A servo motor's holding brake grips a phenolic friction disc. This part ties that disc to the shaft, yet lets it slide a few tenths of a millimetre so that the brake can open.

Datum: the shaft shoulder against which the part rests, rearward positive.
- The shaft is 10 f7, with a key 3 mm wide and 8 mm long that reaches 6.2 mm from the axis. A circlip stands at 9.2 mm.
- The disc's inner web lies from −0.1 to 2.6 mm. Its opening will be moulded to match your part, and it goes on from the rear once your part is in place.
- From 3.3 mm on, everything must turn inside a fixed 21 mm bore.

The brake can pass 1.9 N m in either direction. The bearings are already fitted, so nothing may be pressed or hammered onto the shaft. Service must need no puller. Quantity: 20,000 a year.

The disc needs a toothed drive, and cutting teeth on 20,000 parts is slow. Pressing and sintering form teeth, lead-in and keyway in one stroke. Only the bore is reamed, to H7, for a sliding fit on the shaft.

Twelve teeth, 2.4 mm wide, rise from 16.4 to 19 mm diameter and turn freely inside the 21 mm bore. At their mean radius of 8.85 mm, 1.9 N m makes 215 N, or 18 N a tooth. That spares the phenolic disc.

The length is 9 mm, which leaves 0.2 mm of end play before the circlip. The key sees 380 N on a flank of about 5 × 0.95 mm, or 80 MPa. Outside the keyway's corners 1.6 mm of wall remains.

The rear ends of the teeth have a 0.8 mm chamfer, so the disc finds its way on. The chamfer ends in a 0.25 mm flat, because a punch with a feather edge would chip. A 0.3 mm countersink at the front leads the bore onto the shaft.

The part in build123d (millimetres):

```python
"""Brake hub."""

from build123d import *

BRAKE_KEY = (3, 8, 1.8)
HUB_KEYWAY = 1.4
HUB_KEY_PLAY = 0.03
SHAFT_EDGE = 0.3
HUB_SEAT_D = 10
HUB_L = 9
SPLINE_TEETH = 12
SPLINE_ROOT = 16.4
SPLINE_TIP = 19
SPLINE_W = 2.4
TOOTH_LEAD_IN = 0.8
PUNCH_LAND = 0.25


def half_section(points):
    """A closed outline of (radius, z) points, to revolve about z."""
    with BuildSketch(Plane.XZ) as section:
        with BuildLine():
            Polyline(*points, close=True)
        make_face()
    return section.sketch


def spline(play):
    """The teeth between the brake's hub and its disc."""
    with BuildSketch() as teeth:
        Circle(SPLINE_ROOT / 2 + play)
        with PolarLocations(SPLINE_ROOT / 2, SPLINE_TEETH):
            RectangleRounded(SPLINE_TIP - SPLINE_ROOT + 2 * play, SPLINE_W + 2 * play, 0.5)
    return teeth.sketch


def hub_bore(d):
    with BuildSketch() as bore:
        Circle(d / 2)
        Rectangle(HUB_SEAT_D / 2 + HUB_KEYWAY, BRAKE_KEY[0] + HUB_KEY_PLAY, align=(Align.MIN, Align.CENTER))
    return bore.sketch


def hub_tooth_chamfer():
    """What the teeth lack at the end over which the disc comes."""
    land, low = SPLINE_TIP / 2 - PUNCH_LAND, HUB_L - TOOTH_LEAD_IN
    return half_section([(land - TOOTH_LEAD_IN, HUB_L), (land, low), (SPLINE_TIP, low), (SPLINE_TIP, HUB_L)])


bore = HUB_SEAT_D / 2
with BuildPart() as hub:
    extrude(spline(0), amount=HUB_L)
    extrude(hub_bore(HUB_SEAT_D), amount=HUB_L, mode=Mode.SUBTRACT)
    revolve(hub_tooth_chamfer(), Axis.Z, mode=Mode.SUBTRACT)
    revolve(half_section([(0, 0), (bore + SHAFT_EDGE, 0), (bore, SHAFT_EDGE), (0, SHAFT_EDGE)]), Axis.Z, mode=Mode.SUBTRACT)

result = hub.part
```
